- 200 a year, for the shoulder of a bench-top robot arm. It closes the side where the cables run.
- Datum: x forward from the waist axis, z up from the bench. The cover lies on the shoulder's flat side face.
- Its edge follows the shoulder's outline: corners of radius 8 at (−56, 200) and 12 at (60, 204), a hollow of radius 23 round (94, 298), the hub of radius 62 round (35, 360), and the back of radius 60 round (−4, 250). Lines join them, but for arcs of radius 600 up the front from the lower corner and 70 between hub and back.
- M3 threads in the face at (35, 418.5), (−35, 301), (−59.5, 218), (64, 204) and (66, 301).
- Inside, a loose turn of cable stands 14 mm out of the face, and the bend of a motor lead 17 mm.
- It must be earthed through its fixing, survive knocks, and wipe clean.
- Projection from the face: at most 26 mm.

At 200 a year a mould is hard to justify, and the cover must conduct, so I mill it from 6061 and anodise it with the screw seats masked.

It is 23 mm high. The roof is 3 mm thick, which leaves 20 mm inside, 3 mm more than the motor lead needs. A curved step lowers part of the outer face by 1.5 mm, so the roof there is 1.5 mm.

The top edge has an 11 mm radius, so a sleeve or a cloth slides over it. A single deep pocket would break through that rounding. I cut two: one 4 mm in from the rim and 14 mm deep, one 9 mm in and 20 mm deep. About 2.3 mm of metal stays at the rounding. Their inside corners suit a 12 mm cutter.

At the lower back corner, by (−56, 200), the outside turns at 12 mm radius. A shallow pocket that turned there at the cutter's 6 mm would leave only 0.85 mm of metal, too little for a corner that takes knocks. So its wall turns at 9.5 mm, round the same centre as the outside, which keeps the 2.3 mm. It turns at 6 mm only where it meets the boss of the next screw, and the metal is thicker there.

The screws clamp a 2.5 mm rim. Scallops of 5.8 mm radius, open to the edge, let the M3 heads and the key in.

CAD program (CadQuery, mm):

```python
"""Shoulder cable cover, drawn lying on its rim: x is the brief's x, y is the brief's z, and z points out of the shoulder's face."""

import math
import cadquery as cq

J2_X, J2_Z = 35, 360
RIM_THICK, RIM_WIDTH, CROWN_R = 2.5, 1.5, 11
SCALLOP_R, SCALLOP_BLEND, STEP_COVE = 5.8, 3, 4.2
TRAY_WALL, TRAY_BOSS_R, TRAY_CORNER = 4, 9, 6
COVER_POCKETS = ((TRAY_WALL, TRAY_BOSS_R, 9), (9, 11, 3))  # wall, boss radius, metal left above


class Fork:
    """A forked link and its pair of covers."""

    def __init__(self, chain, screws, crown, step, drop):
        self.chain = chain  # outline, anticlockwise: a circle (x, z, r), the radius that joins it to the next, ...; hollow radii are negative
        self.screws = screws
        self.crown = crown  # height of the cover
        self.step = step  # circle of the curved step; the cover is lower inside it
        self.drop = drop


HUB2_R = 62
SHOULDER_BOTTOM = 192
SHOULDER_FORK = Fork(
    chain=((-56, SHOULDER_BOTTOM + 8, 8), 0, (60, SHOULDER_BOTTOM + 12, 12), 600, (94, 298, -23), 0, (J2_X, J2_Z, HUB2_R), -70, (-4, 250, 60), 0),
    screws=((J2_X, 418.5), (-35, 301), (-59.5, 218), (64, 204), (66, 301)), crown=23, step=(245, 168, 238), drop=1.5)
CLEARANCE = {2.5: 2.9, 3: 3.4, 4: 4.5, 5: 5.5, 8: 9}


def outline(chain):
    """Tangent arcs and lines round a closed chain of circles."""
    circles, joins = [(cq.Vector(x, y), r) for x, y, r in chain[::2]], []
    for (a, ra), radius, (b, rb) in zip(circles, chain[1::2], circles[1:] + circles[:1]):
        along, span = (b - a).normalized(), (b - a).Length
        left = cq.Vector(-along.y, along.x)
        if radius:
            foot = ((radius - ra) ** 2 - (radius - rb) ** 2 + span ** 2) / (2 * span)
            centre = a + along * foot + left * math.copysign(math.sqrt((radius - ra) ** 2 - foot ** 2), radius)
            normals = (a - centre) * (1 / (radius - ra)), (b - centre) * (1 / (radius - rb))
        else:
            lean = (ra - rb) / span
            normals = (along * lean - left * math.sqrt(1 - lean ** 2),) * 2
        joins.append((a + normals[0] * ra, b + normals[1] * rb, radius))
    path = cq.Workplane("XY").moveTo(joins[0][0].x, joins[0][0].y)
    for (_, end, radius), following in zip(joins, joins[1:] + joins[:1]):
        path = path.tangentArcPoint(end, relative=False) if radius else path.lineTo(end.x, end.y)
        path = path.tangentArcPoint(following[0], relative=False)
    return path.wire().val()


def rounded_off(wire, radius, inset=0):
    """The outline drawn in by inset, with no outer corner sharper than radius."""
    return wire.offset2D(-inset - radius)[0].offset2D(radius)[0]


def tray(fork, wall=TRAY_WALL, boss=TRAY_BOSS_R, corner=TRAY_CORNER, edge=2):
    """The pocket inside a fork's rim, which leaves a boss round each cover screw; along the rim it turns no sharper than edge."""
    sketch = (
        cq.Sketch()
        .face(rounded_off(outline(fork.chain), edge, wall))
        .push(fork.screws)
        .circle(boss, mode="s")
        .clean()
    )
    return rounded_off(max(sketch, key=lambda f: f.Area()).outerWire(), corner)


def upward(wire, height):
    """Extrudes a plan from z = 0 to height."""
    return cq.Workplane(obj=wire).toPending().extrude(height)


def between(part, first, second):
    """The edges where a face that passes the first test meets one that passes the second."""
    faces = part.faces().vals()
    ours = [e for f in faces if first(f) for e in f.Edges()]
    return [e for f in faces if second(f) and not first(f) for e in f.Edges() if any(e.isSame(o) for o in ours)]


def side_cover(fork):
    """A cable-side cover, lying on its rim."""
    rim = outline(fork.chain)
    plate = upward(rim, RIM_THICK)
    step_x, step_y, step_r = fork.step

    cover = upward(rounded_off(rim, CROWN_R + 1, RIM_WIDTH), fork.crown).faces(">Z").edges().fillet(CROWN_R)

    for x, y in fork.screws:  # scallops, open toward the rim
        screw = cq.Vertex.makeVertex(x, y, 0)
        nearest = min(plate.faces("not |Z").vals(), key=lambda f: f.distance(screw))
        outward = nearest.normalAt(cq.Vector(x, y, 0))
        wall = outline(((0, 0, SCALLOP_R), 0, (20, 0, SCALLOP_R + 8), 0)).moved(
            cq.Location(cq.Vector(x, y, 0), cq.Vector(0, 0, 1), math.degrees(math.atan2(outward.y, outward.x))))
        cover = cover.cut(upward(wall, fork.crown))
        rims = between(
            cover,
            lambda f: all(wall.distance(cq.Vertex.makeVertex(v.X, v.Y, 0)) < 1e-3 for v in f.Vertices()),
            lambda f: f.Center().z > 0.1)
        cover = cover.newObject(rims).fillet(SCALLOP_BLEND)

    # curved step
    floor, reach = fork.crown - fork.drop, step_r + STEP_COVE - 1.5
    step = (
        cq.Workplane("XZ", origin=(step_x, step_y, 0))
        .moveTo(0, floor)
        .lineTo(reach - STEP_COVE, floor)
        .tangentArcPoint((reach, floor + STEP_COVE), relative=False)
        .lineTo(reach, 2 * fork.crown)
        .lineTo(0, 2 * fork.crown)
        .close()
        .revolve(360, (0, 0, 0), (0, 1, 0))
    )
    cover = cover.cut(step).union(plate)

    for wall, boss, roof in COVER_POCKETS:  # they turn with the outside, which keeps the metal thick at a sharp corner
        cover = cover.cut(upward(tray(fork, wall, boss, edge=CROWN_R + 1 + RIM_WIDTH - wall), fork.crown - roof))

    holes = cq.Workplane("XY").pushPoints(fork.screws).circle(CLEARANCE[3] / 2).extrude(RIM_THICK)
    return cover.cut(holes)


result = side_cover(SHOULDER_FORK)
```
